Task: carry drive from a universal joint to a rover's wheel hub, and hold the hub in its bearing. The peak is 138 Nm in either direction, with endless rotation.

All positions run outboard along the axle from the steering axis:
- Joint yoke: bore splined ISO 14, 6 x 21 x 25, usable up to z = 44; the yoke's face is at z = 50. Nothing may reach inboard of z = 22, where the cross swings.
- Lip seal for a 45 mm shaft, z = 53 to 60. It runs on your part.
- Bearing inner ring: 35 mm bore, z = 62 to 89, seated on the hub. Your part presses on its inboard face.
- Wheel hub: the same splined bore, usable from z = 70 to 115. A washer and an M16 x 1.5 lock nut bear on it at z = 115, inside a recess that ends at z = 145.

The outside is wet and sandy. We build 48 a year.

One shaft with a collar does all three jobs. The collar lies between z = 50 and 62 and is 45 mm in diameter: the seal runs on it, and its outer face pushes the bearing ring while the nut pulls the hub in from the other side.

The collar enters the seal from the bearing's side, inboard edge first. A plain 0.5 mm chamfer there would start at 44 mm, which is 2.5 mm too large, and could fold or cut the lip. The edge is therefore a smooth taper from 41.5 mm at z = 50 to 45 mm at z = 54; the lip bears outboard of that.

Six teeth on each side fit the two bores. They are 4.93 mm wide in 5 mm slots, so the shaft slides in. In the yoke 20 mm of tooth engages. With three quarters of the teeth bearing, 138 Nm presses with 138,000 / (11.5 × 4.5 × 20 × 1.98) = 67 MPa. The hub's longer engagement halves that.

The core between the grooves is 20 mm, so torsion reaches about 88 MPa. Tempered 42CrMo4 carries this with room for shocks, and the splines need no further hardening. The seal's track does: tempered steel has only about 30 HRC, and sand under the lip would soon wear a groove in it. The collar must be induction-hardened to at least 55 HRC, then ground without spiral marks to Ra 0.2 to 0.8 µm.

The shaft is turned from bar and threaded M16 at the end. At 48 a year the grooves are milled singly, and their full width ends 5.5 mm short of the collar, which leaves room for the cutter's round run-out. Zinc plating keeps rust off the rest of the shaft. The seal's track is kept free of zinc, which the lip would rub away, and is greased at assembly.

CAD program (build123d, mm):

```python
"""Stub axle."""

from math import cos, radians, sin, tan
from build123d import *

WHEEL_PILOT = 60
PIVOT_HALF = 92
ARM = 198
TUBE_D, TUBE_WALL, TUBE_START, BUNG_COLLAR = 25, 3, 30, 4
BUNG_D = TUBE_D - 2 * TUBE_WALL - 0.3
BALL_W = 28
CASE_D = 108
WEB_OUT = 58
CASE_END = 100
BEARING_BORE, BEARING_D, BEARING_W, BEARING_Z = 35, 72, 27, 62  # bearing 3207
SEAL_BORE = 45
SEAL_D = 62
BEARING_END, BEARING_SEAT = BEARING_Z + BEARING_W, BEARING_D - 0.025  # N6, for a bearing with C3 play
CASE_IN = WEB_OUT + 0.2  # the case stands off the web, so that its screws clamp the outer ring
HUB_FACE, HUB_FLANGE_D, HUB_FLANGE_T, HUB_NUT_Z = 139, 136, 12, 115
HORN_OUT = 68
POST_H = PIVOT_HALF - BALL_W / 2 - HORN_OUT
SPLINES, SPLINE_BORE, SHAFT_D, SPLINE_W = 6, 21, 25, 5  # ISO 14 spline 6 x 21 x 25
SHAFT_FIT, SPLINE_FLOOR, SPLINE_RUN_OUT, SPLINE_RELIEF, STUB_IN = SHAFT_D - 0.03, 10, 5.5, 6, 23
TOOTH_W = SPLINE_W - 0.07  # d10, the sliding fit of ISO 14
GROOVE_W = 2 * SPLINE_FLOOR * tan(radians(180 / SPLINES)) - TOOTH_W / cos(radians(180 / SPLINES))
YOKE_L = 50
STUB_SPLINES = [(STUB_IN, YOKE_L - SPLINE_RUN_OUT), (BEARING_Z + SPLINE_RUN_OUT, HUB_NUT_Z - 3)]
TIE_D = 18
TIE_START = 28
ROD_D = 16
ROD_IN = -25
ROD_OUT = 209
BATTERY = (130, 190, 170)
BATTERY_POST_D = 16
BATTERY_POST_L = BATTERY[2] - 1
SPACER_D = 12
SPACER_L = 16
Z = Vector(0, 0, 1)


def circle_of(pcd, count=4, start=45):
    return [(pcd / 2 * cos(radians(start + k * 360 / count)), pcd / 2 * sin(radians(start + k * 360 / count))) for k in range(count)]


TURNED = {
    "Wishbone leg": ([(TUBE_D - 2, 0), (TUBE_D, 1), (TUBE_D, ARM - 2 * TUBE_START - 1), (TUBE_D - 2, ARM - 2 * TUBE_START)], []),
    "Wishbone bung": ([(TUBE_D - 2, 0), (TUBE_D, 1), (TUBE_D, BUNG_COLLAR), (BUNG_D, BUNG_COLLAR), (BUNG_D, 23), (BUNG_D - 2, 24)], []),
    "Tie rod": ([(TIE_D - 2, 0), (TIE_D, 1), (TIE_D, ARM - 2 * TIE_START - 1), (TIE_D - 2, ARM - 2 * TIE_START)], []),
    "Ball post": ([(24, 0), (24, 3), (20, POST_H)], [(12.2, 0), (12.2, POST_H)]),
    "Push rod": ([(ROD_D - 2, ROD_IN), (ROD_D, ROD_IN + 1), (ROD_D, ROD_OUT - 0.5), (ROD_D - 1, ROD_OUT)], []),
    "Spacer": ([(SPACER_D - 1, 0), (SPACER_D, 0.5), (SPACER_D, SPACER_L - 0.5), (SPACER_D - 1, SPACER_L)], []),
    "Battery post": ([(BATTERY_POST_D - 1, 0), (BATTERY_POST_D, 0.5), (BATTERY_POST_D, BATTERY_POST_L - 12), (BATTERY_POST_D - 6, BATTERY_POST_L)], []),
    "Hub case": ([(CASE_D - 2, CASE_IN), (CASE_D, CASE_IN + 1), (CASE_D, CASE_END - 10), (CASE_D - 20, CASE_END)],
                 [(BEARING_D + 2, CASE_IN), (BEARING_SEAT, CASE_IN + 1), (BEARING_SEAT, BEARING_END), (SEAL_D, BEARING_END), (SEAL_D, CASE_END - 1), (SEAL_D + 1, CASE_END)]),
    "Wheel hub": ([(BEARING_BORE - 2, BEARING_Z + 0.5), (BEARING_BORE + 0.01, BEARING_Z + 1.5), (BEARING_BORE + 0.01, BEARING_END), (SEAL_BORE - 1, BEARING_END),
                   (SEAL_BORE, BEARING_END + 1), (SEAL_BORE, CASE_END + 3), (58, CASE_END + 10), (58, HUB_FACE - HUB_FLANGE_T - 3), (64, HUB_FACE - HUB_FLANGE_T),
                   (HUB_FLANGE_D - 2, HUB_FACE - HUB_FLANGE_T), (HUB_FLANGE_D, HUB_FACE - HUB_FLANGE_T + 1), (HUB_FLANGE_D, HUB_FACE - 1),
                   (HUB_FLANGE_D - 2, HUB_FACE), (WHEEL_PILOT - 0.2, HUB_FACE), (WHEEL_PILOT - 0.2, HUB_FACE + 5), (WHEEL_PILOT - 2, HUB_FACE + 6)],
                  [(SHAFT_D + 2, BEARING_Z + 0.5), (SHAFT_D, BEARING_Z + 1.5), (SHAFT_D, BEARING_Z + SPLINE_RELIEF), (SPLINE_BORE, BEARING_Z + SPLINE_RELIEF + 2),
                   (SPLINE_BORE, HUB_NUT_Z), (44, HUB_NUT_Z), (44, HUB_FACE + 5), (46, HUB_FACE + 6)]),
    "Stub axle": ([(SHAFT_D - 2, STUB_IN), (SHAFT_FIT, STUB_IN + 1), (SHAFT_FIT, YOKE_L - 0.8), (SHAFT_D + 1.5, YOKE_L), (SEAL_BORE - 3.5, YOKE_L), (SEAL_BORE, YOKE_L + 4),  # taper that spares the seal's lip
                   (SEAL_BORE, BEARING_Z - 1), (SEAL_BORE - 1, BEARING_Z), (SHAFT_D + 1.5, BEARING_Z), (SHAFT_FIT, BEARING_Z + 0.8), (SHAFT_FIT, HUB_NUT_Z - 6),
                   (16, HUB_NUT_Z - 3.5), (16, HUB_NUT_Z + 24.5), (13, HUB_NUT_Z + 26)], []),
}


def spun(outline, mode=Mode.ADD):
    """Revolves an outline of (diameter, z) about z."""
    with BuildSketch(Plane.XZ) as half:
        Polygon(*[(d / 2, z) for d, z in outline], align=None)
    revolve(half.sketch, Axis.Z, mode=mode)


def turned_blank(name):
    outside, inside = TURNED[name]
    spun(outside + (inside[::-1] or [(0, outside[-1][1]), (0, outside[0][1])]))


def spline_grooves(z0, z1):
    """Cuts the grooves between a shaft's straight-sided teeth."""
    for x, y in circle_of(2 * SPLINE_FLOOR, SPLINES, 90):
        with BuildSketch(Plane((x, y, (z0 + z1) / 2), x_dir=Z, z_dir=(x, y, 0))) as floor:
            SlotCenterToCenter(z1 - z0, GROOVE_W)
        extrude(floor.sketch, 3, taper=-180 / SPLINES, mode=Mode.SUBTRACT)


with BuildPart() as stub:
    turned_blank("Stub axle")
    for ends in STUB_SPLINES:
        spline_grooves(*ends)

result = stub.part
```
